A lift carries this tray, which holds a microplate under a droplet dispenser and brings it out to the user. Origin: plate's centre; x right, y rearward, in mm.

- Plate: SLAS footprint 127.76 x 85.48, standing on its rim, lifted out by hand. It must always lie in the same place.
- A sprung pusher, 10 wide, slides along y at x 62 and presses the plate's rear right corner left and forward. Its M3 guide screw is at y 86, its spring bears at y 119 with 3.5 N, and its tab, at y 106 to 112, sticks out to x 80. It slides back up to 4.5 to free the plate.
- Lift block below: M4 threads at x -23, y 96 and 110; 4 mm dowels at x -30 and -16, y 103. The lift's carriage begins at y 115.
- Lift nut: x 21, y 103, body 10.2, M3 screws 16 apart in x.
- A fixed pin limits it to x 73 going out and to y -50.7 when moving sideways.
- Wiped with 70% ethanol.
- 200 a year.

To put every plate in the same place, the nest uses two walls as datums. Left and front walls stand exactly half a plate from the origin, and the pusher holds the plate on them. The nest is 128.4 x 86.2 mm, so 0.64 and 0.72 mm of play lie on the other sides. A 0.8 mm lead-in guides the plate down, and notches 80 mm wide at front and rear admit fingers.

The tray is 10 mm 6061 plate, laser-cut, then milled and anodised. The nest takes 4 mm and leaves a 6 mm floor, enough for the guide screw's thread.

Since the plate stands on its rim, the floor has a 104 x 64 mm window. That saves 104 x 64 x 6 mm = 40 cm³, or 0.11 kg on the lift, and leaves a ledge over 10 mm wide.

The right edge at x 70 passes the pin by 3 mm, and the front edge is 50 mm before the origin. The tail stops 0.3 mm short of the carriage. Its 4.03 mm dowel holes set the tray's position on the lift.

CAD program (FreeCAD, mm):

```python
"""Target tray."""

import FreeCAD as App
import Part
from FreeCAD import Vector

BED_T = 8
SBS = (127.76, 85.48)
NEST = (128.4, 86.2)
NEST_DEPTH = 4
LEAD_IN = 0.8
NOTCHES = (80, 116)
NEST_AT = ((NEST[0] - SBS[0]) / 2, (NEST[1] - SBS[1]) / 2)  # the pusher holds the plate on the left and front walls
PUSHER_X = 62
PUSHER_W = 10
PUSHER_OPEN = 4
GUIDE_Y = -20
SPRING_L = 25
SPRING_SEAT = -12
RELEASE = (77, 50)
RELEASE_D = 8
STATION_Y = 170
TRAY_T = 10
TARGET_NOSE = 50
FLOOR = TRAY_T - NEST_DEPTH
CARRIAGE_H = 16
SCREW_H = 28
SADDLE_W = 50
NUT_BORE = 10.5
NUT_PITCH = 16
GRIP = 4
DOWEL_HOLE = 4.03
LIFT_PITCH = 14
TRAVEL = {"target y": (-226, 67)}
TARGET_TAB = RELEASE[1] + RELEASE_D / 2 - STATION_Y - TRAVEL["target y"][0] - PUSHER_OPEN
BEAM_Y = 334
LIFT_X = 23
LIFT_MOTOR = (6, -44)


def rod(d, start, end):
    return Part.makeCylinder(d / 2, end - start, Vector(0, 0, start))


def sunk(hole, head, grip=GRIP, depth=10):
    """A counterbored hole whose screw head bears on z = 0."""
    return rod(hole, -grip, 0).fuse(rod(head, 0, depth))


def rounded(prism, radius):
    """An upright prism with its vertical edges filleted."""
    return prism.makeFillet(radius, [e for e in prism.Edges if e.BoundBox.ZLength > 1])


def nest(tab):
    """The room of an SBS nest: lead-in, relieved corners, finger notches and the pusher's channel."""
    wall = tab + SPRING_SEAT + SPRING_L
    x, y = NEST_AT
    room = Part.makeBox(*NEST, NEST_DEPTH, Vector(x - NEST[0] / 2, y - NEST[1] / 2, FLOOR))
    notches = Part.makeBox(*NOTCHES, NEST_DEPTH, Vector(x - NOTCHES[0] / 2, y - NOTCHES[1] / 2, FLOOR))
    parts = [rounded(notches, 6)]
    for dx in (-NEST[0] / 2, NEST[0] / 2):
        for dy in (-(NEST[1] - 3) / 2, (NEST[1] - 3) / 2):
            parts.append(Part.makeCylinder(3.2, NEST_DEPTH, Vector(x + dx, y + dy, FLOOR)))
    for width, length in ((PUSHER_W + 0.2, wall - 33), (2 * PUSHER_W, wall - tab + 4)):
        corner = Vector(PUSHER_X - PUSHER_W / 2 - 0.1, wall - length, FLOOR)
        parts.append(rounded(Part.makeBox(width, length, NEST_DEPTH, corner), 2.2))
    rims = []
    for grow in (0, LEAD_IN):
        corner = Vector(x - NEST[0] / 2 - grow, y - NEST[1] / 2 - grow, TRAY_T - LEAD_IN + grow)
        rims.append(Part.makePlane(NEST[0] + 2 * grow, NEST[1] + 2 * grow, corner).OuterWire)
    parts.append(Part.makeLoft(rims, True, True))
    parts.append(rod(3, 0, FLOOR).translated(Vector(PUSHER_X, tab + GUIDE_Y, 0)))
    return room.multiFuse(parts).removeSplitter()


def lift_holes(x, y):
    """What a piece on a lift needs: two sunk holes, two dowel holes, and the nut's bore and threads."""
    nut_x = x - LIFT_MOTOR[1]
    holes = [rod(NUT_BORE, 0, TRAY_T).translated(Vector(nut_x, y, 0))]
    for side in (-1, 1):
        holes += [
            rod(3, 0, TRAY_T).translated(Vector(nut_x + side * NUT_PITCH / 2, y, 0)),
            sunk(4.5, 7.5).translated(Vector(x, y + side * LIFT_PITCH / 2, GRIP)),
            rod(DOWEL_HOLE, 0, TRAY_T).translated(Vector(x + side * LIFT_PITCH / 2, y, 0)),
        ]
    return holes


lift_y = BEAM_Y - SADDLE_W / 2 - BED_T - STATION_Y
tail, wing = lift_y - CARRIAGE_H - 0.3, TARGET_TAB + SPRING_SEAT + SPRING_L + 5
outline = [(-70, -TARGET_NOSE), (70, -TARGET_NOSE), (70, wing), (50, wing), (40, tail), (-36, tail), (-70, 62)]
points = [Vector(x, y, 0) for x, y in outline]
tray = Part.Face(Part.makePolygon(points + points[:1])).extrude(Vector(0, 0, TRAY_T))
tray = rounded(tray, 3)
window = rounded(Part.makeBox(104, 64, TRAY_T, Vector(-52, -32, 0)), 8)
tray = tray.cut(window)
tray = tray.cut(nest(TARGET_TAB))
for hole in lift_holes(-LIFT_X, lift_y - SCREW_H):
    tray = tray.cut(hole)

result = tray.removeSplitter()
Part.show(result)
```
